Design the cover for the left end of a stacked battery module. It hides handle and fixings and lets cooling fins breathe. Sizes in mm: out from the end wall, y rearward from mid-depth, z up from the underside.
- Room: 45 out, y −85 to 85, z 0 to 380; more covers adjoin above and below.
- Fins: 34 out, y −67 to 63, z 61 to 298. They shed about 75 W to rising air, without a fan.
- Air, an earth wire and a tie plate pass from module to module within y −32 to 76, up to 31.5 out.
- A wall bracket lies on the handle's face, 35.5 to 37.5 out, with screw heads up to 40.6. It runs from y −52 out past the rear edge, within z 319 to 367.
- To hold on by: a rail at y 80.5 to 82 with windows 6 wide and 9.6 high, 9 out, at z 70, 190, 310; a 7.5 hole at (−56, 360) in the handle's face, 35.5 out; a 6 pin, 15 long, at (−19, 15.5). Rubber sleeves 8 across fit hole and pin.
- Comes off by hand, no visible fixings.
- Outdoors. 40,000 a year.

Air and a tool-free hold decide this part. It is moulded in flame-retardant PC-ABS, in a UV-stabilised grade since it stands outdoors, with 2.5 mm walls and 0.6° of draft, as a shell open to the housing and the rear, where the wall bracket leaves.

Eleven rows of 19 slots, each 3 × 23 mm, give 209 × 3 × 23 = 14,400 mm² for air. Notches at top and bottom let it rise on into the next cover, and pass wire and tie plate. The wall stands 8.5 mm off the fins; ribs 4 mm high between the rows stiffen it and stay 4.5 mm clear.

Three hooks snap into the rail's windows. Their tips start 2 mm in front of the rail, so they find it unseen. The barbs' backs slope at 50°, so a straight pull bends the hooks out. A peg in the handle and a socket on the pin hold the front edge through the rubber sleeves.

A finger slot of 60 × 18 mm near the bottom gives the hand its grip. At 379 mm high, the cover keeps 0.5 mm from each seam.

The model, in FreeCAD:

```python
"""Left cover."""

import math
import FreeCAD as App
import Part
from FreeCAD import Vector

WIDTH, DEPTH, HEIGHT = 700, 170, 380
FRONT, REAR, MID = -DEPTH / 2, DEPTH / 2, HEIGHT / 2
LEFT = -1
BOTH = (-1, 1)
BOX_W = 610
RIM_Y = REAR - 4.5
COVER_W, COVER_R, COVER_T, COVER_DRAFT = (WIDTH - BOX_W) / 2, 15, 2.5, 0.6
SEAM = 0.5
SHUT_OFF = 3  # lean of the edges along which the halves of a mould shut
SLOT_W, SLOT_H, SLOT_PITCH, SLOT_COUNT, SLOT_Y = 3, 23, 7.1, 19, 6.5
ROW_PITCH, ROW_COUNT, FIELD_OFF = 29, 4, 105.5
VENT_ROWS = [MID + field * FIELD_OFF + (k - (ROW_COUNT - 1) / 2) * ROW_PITCH for field in BOTH for k in range(ROW_COUNT)]
FIN_ROWS = [MID + k * ROW_PITCH for k in (-1, 0, 1)]  # more slots on the left, over the fins
RIB_T, RIB_H, RIB_Y, RIB_Z, COVER_BLEND = 1.4, 4, 74.5, [MID + j * z for j in BOTH for z in (45, FIELD_OFF)], 0.7  # inside a cover
NOTCH_Y, NOTCH_L, NOTCH_OUT = 22, 108, 31.5  # leads pass from module to module
CATCH_Z = [MID + k * 120 for k in (-1, 0, 1)]
CATCH_WINDOW = (9, 6, 9.6)  # out, long, high
HOOK_W, HOOK_T, HOOK_TIP, BARB, BARB_W, BARB_ANGLE = 14, 2.4, 3.5, 1.5, 8, 50
HOOK_LEAD = 2  # a hook finds its catch from so far aside
HOOK_Y = RIM_Y - HOOK_LEAD
PEG_Y = -56
PEG_D = 5
PEG_RIB = 1.5
PEG_SHOULDER = 12
SOCKET_D, SOCKET_BORE, SOCKET_TIP = 11.2, 8.3, 7
SLEEVE_L = 6
FINGER_SLOT = (60, 18)  # to pull the left cover by, beside its pin
HANDLE_Y = -19
HANDLE_OUT = 35.5
GRIP_HOLE_Z = 360
FOOT_Z = 15.5


def lean(high, angle=SHUT_OFF):
    """How far a drafted face strays over its height."""
    return high * math.tan(math.radians(angle))


def block(x, y, z):
    """A box between two values on each axis."""
    low, high = (Vector(*(pick(span) for span in (x, y, z))) for pick in (min, max))
    size = high - low
    return Part.makeBox(size.x, size.y, size.z, low)


def drafted_block(base, size, end, draft):
    """A box on a base centred at a point, with its size in y and z, that narrows on its way to x = end."""
    high = abs(end - base.x)
    toward = 1 if end > base.x else -1
    y, z = size[0] / 2, size[1] / 2
    off = lean(high, draft)
    wedge = Part.makeWedge(-z, 0, -y, off - y, off - z, z, high, y, y - off, z - off)
    turn = App.Rotation(Vector(0, 0, 1), Vector(toward, 0, 0), Vector(0, toward, 0))
    wedge.Placement = App.Placement(base, turn)
    return wedge


def prism(points, z, high):
    """An upright prism over points in x and y, with its middle at z."""
    corners = [Vector(x, y, z - high / 2) for x, y in points]
    return Part.Face(Part.makePolygon(corners + corners[:1])).extrude(Vector(0, 0, high))


def cover_body(inset, past):
    """The cover's drafted outside, or with an inset the room in it, which runs past the rear edge."""
    long, out = DEPTH + past, COVER_W - inset
    base = Vector(SEAM, FRONT + inset + long / 2, MID)
    body = drafted_block(base, (long, HEIGHT - 2 * (SEAM + inset)), out, COVER_DRAFT)
    outer = [e for e in body.Edges if e.CenterOfMass.x > out - 0.01]
    body = body.makeFillet(COVER_R - inset, [min(outer, key=lambda e: e.CenterOfMass.y)])
    if inset:
        ends = [e for e in body.Edges if abs(e.CenterOfMass.z - MID) > FIELD_OFF and e.CenterOfMass.x > COVER_T and e.CenterOfMass.y < RIB_Y]
        body = body.makeFillet(COVER_BLEND, ends)
    return body


def cover_notches():
    """The room of the notches in a cover's top and bottom; they open toward the housing."""
    half = NOTCH_L / 2
    wide = half + lean(NOTCH_OUT)
    points = [(0, NOTCH_Y - wide), (NOTCH_OUT, NOTCH_Y - half), (NOTCH_OUT, NOTCH_Y + half), (0, NOTCH_Y + wide)]
    room = prism(points, MID, 2 * (MID + COVER_T))
    return room.makeFillet(3, [e for e in room.Edges if e.Length > HEIGHT and e.CenterOfMass.x > NOTCH_OUT - 0.01])


def cover_ribs(inner):
    """Four ribs between the rows of slots, run out into the front corner, and one along the open rear edge."""
    wall = cover_body(COVER_T / 2, COVER_T)
    ribs = [drafted_block(Vector(inner, (FRONT + RIB_Y) / 2, z), (RIB_Y - FRONT, RIB_T), inner - RIB_H, 1) for z in RIB_Z]
    rear = drafted_block(Vector(inner, RIB_Y, MID), (RIB_T, HEIGHT), inner - RIB_H, 1)
    return rear.multiFuse(ribs).common(wall)


def end_cover():
    """A right-hand cover without its slots; the end wall is x = 0."""
    inner = COVER_W - COVER_T
    inward = Vector(-1, 0, 0)
    hold = CATCH_WINDOW[0] + CATCH_WINDOW[1] / 2
    ramp = lambda y: (hold - 0.05 - y / math.tan(math.radians(BARB_ANGLE)), RIM_Y + y)
    tip, crest = (HOOK_TIP, HOOK_Y), (hold - 2, RIM_Y + BARB)

    cover = cover_body(0, 0).cut(cover_body(COVER_T, COVER_T)).cut(cover_notches())

    hooks = []
    for z in CATCH_Z:
        hook = drafted_block(Vector(inner, HOOK_Y, z), (HOOK_T, HOOK_W), HOOK_TIP, COVER_DRAFT)
        # barbs, with a steep ramp to pull off
        barb = prism([tip, ramp(-HOOK_LEAD), ramp(BARB), (HOOK_TIP, crest[1])], z, BARB_W)
        # one flat lead-in over hook and barb
        lead_in = prism([tip, crest, (HOOK_TIP, crest[1])], z, HOOK_W)
        hooks.append(hook.fuse(barb).cut(lead_in))

    # a cross that seats on the handle, and the peg on it
    seat = Vector(inner, PEG_Y, GRIP_HOLE_Z)
    cross = [drafted_block(seat, size, HANDLE_OUT, COVER_DRAFT) for size in ((PEG_RIB, PEG_SHOULDER), (PEG_D + 1, PEG_RIB))]
    peg_l = inner - HANDLE_OUT + SLEEVE_L
    peg = Part.makeCone(PEG_D / 2 + 0.08, PEG_D / 2 - 0.08, peg_l, seat, inward).multiFuse(cross)
    peg = peg.cut(Part.makeCone(PEG_D / 4 - 0.1, PEG_D / 4 + 0.1, peg_l, seat, inward))

    # socket for the housing's pin
    foot = Vector(inner, HANDLE_Y, FOOT_Z)
    socket = Part.makeCone(SOCKET_D / 2, SOCKET_D / 2 - 0.35, inner - SOCKET_TIP, foot, inward)
    socket = socket.cut(Part.makeCone(SOCKET_BORE / 2 - 0.35, SOCKET_BORE / 2, inner - SOCKET_TIP, foot, inward))

    return cover.fuse(cover_ribs(inner)).multiFuse(hooks + [peg, socket]).removeSplitter()


def vent_slots(side, rows):
    """The rooms of the slots, in rows at the given heights."""
    columns = [SLOT_Y + (k - (SLOT_COUNT - 1) / 2) * SLOT_PITCH for k in range(SLOT_COUNT)]
    wall = (side * (COVER_W - COVER_T - 1), side * (COVER_W + 1))
    return [block(wall, (y - SLOT_W / 2, y + SLOT_W / 2), (z - SLOT_H / 2, z + SLOT_H / 2)) for y in columns for z in rows]


def finger_slot():
    """The room of the finger slot, through the left cover's end wall."""
    r = FINGER_SLOT[1] / 2
    half = FINGER_SLOT[0] / 2 - r
    at = lambda y, z: Vector(-COVER_W - 1, NOTCH_Y + y, FOOT_Z + z)
    outline = [
        Part.LineSegment(at(-half, -r), at(half, -r)),
        Part.Arc(at(half, -r), at(half + r, 0), at(half, r)),
        Part.LineSegment(at(half, r), at(-half, r)),
        Part.Arc(at(-half, r), at(-half - r, 0), at(-half, -r)),
    ]
    return Part.Face(Part.Wire([c.toShape() for c in outline])).extrude(Vector(COVER_T + 2, 0, 0))


cover = end_cover().mirror(Vector(0, 0, 0), Vector(1, 0, 0))
cover = cover.cut(vent_slots(LEFT, VENT_ROWS + FIN_ROWS))
cover = cover.cut(finger_slot())

result = cover
Part.show(result)
```
